Main link of a small robot arm, between shoulder and elbow. Datum: shoulder axis, x along the link, y up, z = 0 at mid-width. The elbow axis is at (65, 30.5).

- Shoulder: driven 21:1 by a single-start worm, module 1, 12 mm pitch diameter, level and 16.5 mm below the axis. A bolt with a 13.8 x 3 mm thread enters from −z and seats at z = −4. The bracket's stops, at radii 10.2 to 14.5 mm, stand 175° apart, at 20° and 195° from level, anticlockwise seen from +z; travel is 150°, with the link's x axis from 11.5° to 161.5° above level.
- Shoulder servo, 12 mm wide, fixed to the bracket: with the arm fully down it stands inside the arm, in from the open underside, at x = 6 to 35, its gear collar included, and up to y = 1.5.
- Elbow: a bolt with a 15.3 mm shank and 17 mm countersunk head enters from the z = +11 side. The forearm's wheel turns 153°.
- Elbow worm along x at y = 14, with a 6.4 mm journal at x = 72.5 to 75.5. Its servo, 22.5 x 12 mm, has its ears at x = 45.4 to 47.9.
- Each joint can see 1 N m, and each worm 95 N of thrust.
- Two servo leads pass inside. A 29 mm deep forearm folds down on top.
- Width up to 22.8 mm. 100 a year.

The raised elbow makes this an L: a limb 29 mm deep with a short riser, so the forearm can fold above it. It is printed in PLA on its outer face. Both pivots then stand upright, and the elbow's bore can be reamed to 15.5 mm.

One side is left open. Servo, worm and leads can be laid in, and a cover closes it. The plate is 3.5 mm thick, with walls 15 mm deep round the bend for stiffness.

The 21-tooth shoulder wheel is printed with the arm, which saves a joint that would carry 1 N m. Its gaps curve round the worm and are cut only where it runs. The bolt's thread is printed through its centre. A 25° lug beside it meets the stops: 175 − 25 = 150° of travel.

At the elbow, the worm's journal drops into a slot in a 2.8 mm block. A rib under the worm braces this block against the thrust.

CAD program (build123d, mm):

```python
"""Upper arm."""

import functools
import math
from build123d import *

PUSH = 0.15  # a side, between printed pieces that stand still
RUN = 0.2  # a side, in printed bearings
SLIDE = 0.3  # between printed faces that pass each other
EDGE = 0.4  # broken edges and lead-ins
BEVEL = 1.5  # round the windows
PILOT_D = 1.6
PILOT_DEPTH = 6.5
PEG_D, PEG_H = 3, 2  # locating pegs
SERVO_L, SERVO_W, SERVO_AXIS = 22.5, 12, 6
EAR_PITCH = 27.8
SERVO_BOTTOM = -15.9
SERVO_TOP = 6.6
SERVO_MID = SERVO_AXIS - SERVO_L / 2
FAR_HOLE = SERVO_MID - EAR_PITCH / 2
POCKET = SERVO_W / 2 + PUSH
MODULE, PRESSURE, THINNED = 1, 20, 0.12
PITCH = math.pi * MODULE
ADDENDUM = MODULE
DEDENDUM = 1.25 * MODULE
WHEEL_TEETH, WORM_D = 21, 12  # single start, 4.8 degrees of lead: it locks itself
WORM_DROP = (WHEEL_TEETH * MODULE + WORM_D) / 2
WORM_THINNED = 0.27  # the wheel's teeth get what the worm's thread gives up, less the backlash
THROAT_R, WHEEL_GAPS = 12, 15  # the gaps curve round the worm, and stand only where it runs
WORM_MID, WORM_END, JOURNAL_D, JOURNAL_L, WORM_FLOAT = 19.6, 27.1, 6.4, 3, 0.1  # along the servo's axis
BLOCK_FROM, BLOCK_TO, BLOCK_HALF = WORM_END - WORM_MID + WORM_FLOAT, WORM_END - WORM_MID + JOURNAL_L - WORM_FLOAT, 7  # the worm's journal and thrust bearing
BOSS_D = 6
UPPER_TILT = 16.5
LIMB_R, SIDE, PLATE_T = 14.5, 11, 3.5
INSIDE = SIDE - PLATE_T
SHOULDER_RANGE, ELBOW_RANGE = (-5, 145), (-25, 128)
WHEEL_FACE, HUB_R = 4, 10.5
PIVOT_PLAY, PIVOT_FLOAT = 0.1, 0.1  # a side in the reamed bore, and at each of the two thrust faces
BOSS_FACE = WHEEL_FACE + PIVOT_FLOAT
STOP_AT, STOP_ANGLE = 195, 25  # where the open link's lug lands, and the width of the lug
GUARD_R = 12
GUARD_FROM = 207
GUARD_TO = 230
BOLT_HEAD_D, BOLT_RIM, BOLT_SHANK_D, BOLT_TIP_D = 17, 0.4, 15.3, 11.6
THREAD_D, THREAD_PITCH, THREAD_DEPTH, THREAD_END, THREAD_PLAY = 13.8, 3, 1, 6, 0.25  # printed 90 degree thread
ELBOW_X, ELBOW_Y, ELBOW_R, BEND_R = 65, 30.5, 16, 14
WINDOW_R = 2.3
UPPER_WINDOW = [(29, 7.6), (47.8, 7.6), (47.8, -0.8)]  # centres of the corners
LOWER_WINDOW = [(35.2, -7.9), (16.3, -7.9), (16.3, 0.4)]
SIGHT_SLOT_Y, SIGHT_SLOT_L, SIGHT_SLOT_W = 12, 15, 5
WEB_FROM, WEB_T, WALL_T = 15, 3.5, 2.2
WALL_FROM, WALL_TO, DRIVER_D = 42, 1, 5
BED_DROP, BED_T = 7.5, 2.5  # the rib under the worm, which braces its bearing
SEAT_L, SEAT_H = 6.4, 5.3  # the block that takes a servo's ear screw
COVER_SCREWS, COVER_PEG = [(20.5, 10.7), (56, -11.2), (64, 2.5)], (70, -9.8)
WAY_L, WAY_W = 3.5, 4.8  # cable way through the top web
WORM_Y = ELBOW_Y - WORM_DROP
ELBOW_JOINT = Pos(ELBOW_X, ELBOW_Y) * Rot(0, 180, 0)  # the elbow is the shoulder, turned over
ELBOW_SERVO_X = ELBOW_X - WORM_MID
UP = (Align.CENTER, Align.CENTER, Align.MIN)


def level(z):
    return Plane.XY.offset(z)


def polar(r, degrees):
    return r * math.cos(math.radians(degrees)), r * math.sin(math.radians(degrees))


def span(x0, x1, y0, y1):
    """A rectangle between limits."""
    with BuildSketch(mode=Mode.PRIVATE) as sketch:
        with Locations(((x0 + x1) / 2, (y0 + y1) / 2)):
            Rectangle(abs(x1 - x0), abs(y1 - y0))
    return sketch.sketch


def outline(points, radii=()):
    """A polygon, its corners rounded."""
    with BuildSketch(mode=Mode.PRIVATE) as sketch:
        with BuildLine():
            Polyline(*points, close=True)
        make_face()
        for point, radius in zip(points, radii):
            if radius:
                fillet(sketch.vertices().sort_by_distance(point)[0], radius)
    face = sketch.face()
    return face if face.normal_at().Z > 0 else -face


def triangle(centres, radius):
    """A window round three corner centres."""
    return Face(outline(centres).outer_wire().offset_2d(radius))


def sector(inner, outer, start, end):
    """A part of a ring, between two angles."""
    arcs = [Edge.make_three_point_arc(*[polar(r, a) for a in (start, (start + end) / 2, end)]) for r in (inner, outer)]
    face = Face(Wire([*arcs, *[Edge.make_line(polar(inner, a), polar(outer, a)) for a in (start, end)]]))
    return face if face.normal_at().Z > 0 else -face


def half_tooth(teeth, thinned, r):
    """Half the angle of an involute tooth at the radius r."""
    radius = teeth * MODULE / 2
    base = radius * math.cos(math.radians(PRESSURE))
    involute = lambda r: math.tan(math.acos(base / r)) - math.acos(base / r)
    return math.degrees((PITCH / 2 - thinned) / 2 / radius + involute(radius) - involute(max(r, base)))


def grooves(pitch, root, crest, root_width, flank, start, turns):
    """A right-hand helical groove about z, one solid a turn; it leaves +x at the height start."""
    out = crest + 0.1
    wide = root_width / 2 + (out - root) * math.tan(math.radians(flank))
    section = Face(Wire.make_polygon([(root, 0, -root_width / 2), (out, 0, -wide), (out, 0, wide), (root, 0, root_width / 2)]))
    turn = Solid.sweep(section, Wire([Edge.make_helix(pitch, pitch, root)]), is_frenet=True)
    return [Pos(0, 0, start + k * pitch) * turn for k in range(turns)]


@functools.cache
def pivot_thread(play):
    """The pivot bolt's threaded length; with play, the room for it."""
    crest, more = THREAD_D / 2 + play, 2 * play
    with BuildPart(mode=Mode.PRIVATE) as thread:
        with Locations((0, 0, -WHEEL_FACE - more)):
            Cylinder(crest, WHEEL_FACE + THREAD_END + 2 * more, align=UP)
        if not play:
            chamfer(thread.edges().sort_by(Axis.Z)[-1], THREAD_DEPTH - 0.1)
        for groove in grooves(THREAD_PITCH, crest - THREAD_DEPTH, crest, THREAD_PITCH / 2 - THREAD_DEPTH, 45, -2 * THREAD_PITCH - 0.6, 5):
            add(groove, mode=Mode.SUBTRACT)
    return thread.part


def throated_gap():
    """One gap of a worm wheel, at the bottom: it curves round the worm, and leans by its lead."""
    radius = WHEEL_TEETH * MODULE / 2
    root, base, out = radius - DEDENDUM, radius * math.cos(math.radians(PRESSURE)), radius + ADDENDUM + RUN
    flank = lambda r, side: polar(r, side * (180 / WHEEL_TEETH - half_tooth(WHEEL_TEETH, 2 * THINNED - WORM_THINNED, r)) - 90)
    with BuildPart(mode=Mode.PRIVATE) as gap:
        with BuildSketch():
            with BuildLine():
                Polyline(flank(base, -1), flank(root, -1), flank(root, 1), flank(base, 1))
                for side in (-1, 1):
                    ThreePointArc(*[flank(r, side) for r in (base, (base + out) / 2, out)])
                Line(flank(out, -1), flank(out, 1))
            make_face()
        revolve(axis=Axis((0, -root - THROAT_R, 0), (1, 0, 0)))
    seam_outside = gap.part.rotate(Axis((0, -root - THROAT_R, 0), (1, 0, 0)), 180)
    return seam_outside.rotate(Axis.Y, math.degrees(math.atan(MODULE / WORM_D)))


def worm_wheel(travel, phase):
    """The wheel on the inside of the moving link's plate, with the lug that ends its travel. The plate is on +z, the worm below, and the joint opens anticlockwise."""
    step, lug, gap = 360 / WHEEL_TEETH, STOP_AT - travel[1], throated_gap()
    first = round(-sum(travel) / 2 / step - (WHEEL_GAPS - 1) / 2 - phase) + phase
    with BuildPart(mode=Mode.PRIVATE) as wheel:
        with Locations((0, 0, -WHEEL_FACE)):
            Cylinder(WHEEL_TEETH * MODULE / 2 + ADDENDUM, WHEEL_FACE + INSIDE, align=UP, rotation=(0, 0, lug - STOP_ANGLE / 2))
        add([gap.rotate(Axis.Z, (first + k) * step) for k in range(WHEEL_GAPS)], mode=Mode.SUBTRACT)
        with BuildSketch(level(SLIDE - INSIDE)):
            add(sector(HUB_R + SLIDE, LIMB_R, lug - STOP_ANGLE, lug))
        extrude(amount=2 * INSIDE - SLIDE)
    return wheel.part


def pivot_cheek(travel):
    """On the inside of the other link's plate, on -z: the hub that the wheel's face runs on, the lug's two stops, and the guard that keeps the lead from the mesh."""
    folded = STOP_AT - STOP_ANGLE - (travel[1] - travel[0])
    with BuildPart(mode=Mode.PRIVATE) as cheek:
        with Locations((0, 0, -INSIDE)):
            Cylinder(HUB_R, INSIDE - BOSS_FACE, align=UP)
        with BuildSketch(level(-INSIDE)):
            add(sector(HUB_R - SLIDE, LIMB_R, folded - 2 * STOP_ANGLE, folded))
            add(sector(HUB_R - SLIDE, LIMB_R, STOP_AT, GUARD_TO))
        extrude(amount=INSIDE - BOSS_FACE - SLIDE)
        with BuildSketch(level(-INSIDE)):
            add(sector(GUARD_R, LIMB_R, STOP_AT, GUARD_TO))
        extrude(amount=INSIDE)
        with BuildSketch():  # set back from the lug, so that the two can't nip the lead
            add(sector(GUARD_R, LIMB_R, GUARD_FROM, GUARD_TO))
        extrude(amount=INSIDE - SLIDE)
    return cheek.part


def pivot_nut():
    """The threaded hole through a wheel and its plate, with its lead-in."""
    crest = THREAD_D / 2 + THREAD_PLAY
    lead_in = Solid.make_cone(crest + 0.05, crest - THREAD_DEPTH - RUN, THREAD_DEPTH + RUN + 0.05, level(-WHEEL_FACE))
    return [pivot_thread(THREAD_PLAY), lead_in, Solid.make_cylinder(BOLT_TIP_D / 2 + SLIDE + 0.1, SIDE - THREAD_END, level(THREAD_END + 2 * THREAD_PLAY))]


def pivot_bearing():
    """The reamed bore and the countersink that a pivot bolt runs in, through a plate on the -z side."""
    shank, mouth = BOLT_SHANK_D / 2 + PIVOT_PLAY, BOLT_HEAD_D / 2 + BOLT_RIM + PIVOT_FLOAT
    with BuildPart(mode=Mode.PRIVATE) as bore:
        with BuildSketch(Plane.XZ):
            add(outline([(0, -SIDE), (mouth, -SIDE), (shank, mouth - shank - SIDE), (shank, -BOSS_FACE), (0, -BOSS_FACE)]))
        revolve(axis=Axis.Z)
    return bore.part


def peg(at, way):
    with BuildPart(mode=Mode.PRIVATE) as pin:
        Cylinder(PEG_D / 2, PEG_H, align=UP)
        chamfer(pin.edges().sort_by(Axis.Z)[-1], EDGE)
    return Plane(at, z_dir=way) * pin.part


def hole(at, way, d, depth):
    return Solid.make_cylinder(d / 2, depth, Plane(at, z_dir=way))


def pilot(at, way, depth=PILOT_DEPTH):
    return hole(at, way, PILOT_D, depth)


def face_at(part, z):
    return part.faces().filter_by(Plane.XY).filter_by_position(Axis.Z, z - 0.01, z + 0.01).sort_by(SortBy.AREA)[-1]


def inner_edges(part, z):
    return [edge for wire in face_at(part, z).inner_wires() for edge in wire.edges()]


def outer_edges(part, z):
    return face_at(part, z).outer_wire().edges()


def upper_outline():
    rear = ELBOW_X + ELBOW_R
    with BuildSketch(mode=Mode.PRIVATE) as side:
        add(outline([(0, -LIMB_R), (rear, -LIMB_R), (rear, ELBOW_Y), (ELBOW_X - ELBOW_R, ELBOW_Y), (ELBOW_X - ELBOW_R, LIMB_R), (0, LIMB_R)], [0, BEND_R]))
        Circle(LIMB_R)
        with Locations((ELBOW_X, ELBOW_Y)):
            Circle(ELBOW_R)
    return side.sketch


def upper_windows():
    return [triangle(UPPER_WINDOW, WINDOW_R), triangle(LOWER_WINDOW, WINDOW_R)]


def elbow_servo_pad():
    """The raised part of each plate that holds the elbow servo by its side."""
    back, under = ELBOW_SERVO_X + SERVO_BOTTOM, WORM_Y + SERVO_AXIS - SERVO_L
    with BuildSketch(mode=Mode.PRIVATE) as pad:
        add(span(back, ELBOW_SERVO_X - PLATE_T, under, under + SERVO_AXIS))
        add(upper_windows(), mode=Mode.SUBTRACT)
        add(span(back, ELBOW_SERVO_X + SERVO_TOP, UPPER_WINDOW[0][1] + WINDOW_R + PUSH, LIMB_R))
    return pad.sketch


rear, servo_back, servo_under = ELBOW_X + ELBOW_R, ELBOW_SERVO_X + SERVO_BOTTOM - PUSH, WORM_Y + SERVO_AXIS - SERVO_L - PUSH
with BuildPart() as arm:
    with BuildSketch(level(INSIDE)):
        add(upper_outline())
        add(upper_windows(), mode=Mode.SUBTRACT)
        with Locations((ELBOW_X, SIGHT_SLOT_Y)):
            SlotOverall(SIGHT_SLOT_L, SIGHT_SLOT_W, mode=Mode.SUBTRACT)
    extrude(amount=PLATE_T)
    chamfer(inner_edges(arm, SIDE), BEVEL)
    chamfer(outer_edges(arm, SIDE), EDGE)
    with BuildSketch(level(POCKET)):
        add(elbow_servo_pad())
    extrude(amount=INSIDE - POCKET)

    add(ELBOW_JOINT * pivot_cheek(ELBOW_RANGE))

    with BuildSketch(level(-INSIDE)):  # webs to the cover
        add(outline([(WALL_FROM, -LIMB_R), (rear, -LIMB_R), (rear, WALL_TO), (WALL_FROM, WALL_TO)], [0, BEND_R]))
        add(outline([(WALL_FROM, WALL_T - LIMB_R), (rear - WALL_T, WALL_T - LIMB_R), (rear - WALL_T, WALL_TO), (WALL_FROM, WALL_TO)], [0, BEND_R - WALL_T]), mode=Mode.SUBTRACT)
        add(span(WEB_FROM, servo_back, LIMB_R - WEB_T, LIMB_R))
        add(span(ELBOW_SERVO_X - SEAT_L, ELBOW_SERVO_X, servo_under - SEAT_H, servo_under))
        add(span(ELBOW_X + BLOCK_FROM, ELBOW_X + BLOCK_TO, WORM_Y - BED_DROP, WORM_Y + BLOCK_HALF))
        add(span(COVER_SCREWS[-1][0], ELBOW_X + BLOCK_TO, WORM_Y - BED_DROP - BED_T, WORM_Y - BED_DROP))
        with Locations(*COVER_SCREWS, COVER_PEG):
            Circle(BOSS_D / 2)
    extrude(amount=2 * INSIDE)
    with BuildSketch(Plane.YZ.offset(ELBOW_X + BLOCK_FROM)):  # the worm's journal drops into its bearing
        with Locations((WORM_Y, -INSIDE)):
            SlotCenterToCenter(2 * INSIDE, JOURNAL_D + 2 * RUN, rotation=90)
        add(span(WORM_Y, WORM_Y + BLOCK_HALF, -INSIDE, -INSIDE + SLIDE))
    extrude(amount=BLOCK_TO - BLOCK_FROM, mode=Mode.SUBTRACT)
    with BuildSketch(Plane.XZ.offset(-LIMB_R)):  # the elbow lead's way, open to the cover
        add(span(servo_back - WAY_L, servo_back, -INSIDE, WAY_W / 2))
    extrude(amount=WEB_T, mode=Mode.SUBTRACT)
    add(pilot((ELBOW_SERVO_X, WORM_Y + FAR_HOLE, 0), (-1, 0, 0), SEAT_L), mode=Mode.SUBTRACT)
    add(hole((rear, WORM_Y + FAR_HOLE, 0), (-1, 0, 0), DRIVER_D, BOSS_D), mode=Mode.SUBTRACT)  # for the driver
    add([pilot((x, y, -INSIDE), (0, 0, 1)) for x, y in COVER_SCREWS], mode=Mode.SUBTRACT)
    add(peg((*COVER_PEG, -INSIDE), (0, 0, -1)))

    add(Rot(0, 0, -UPPER_TILT) * worm_wheel(SHOULDER_RANGE, 0))  # shoulder wheel
    add(pivot_nut(), mode=Mode.SUBTRACT)
    add(ELBOW_JOINT * pivot_bearing(), mode=Mode.SUBTRACT)

result = arm.part
```
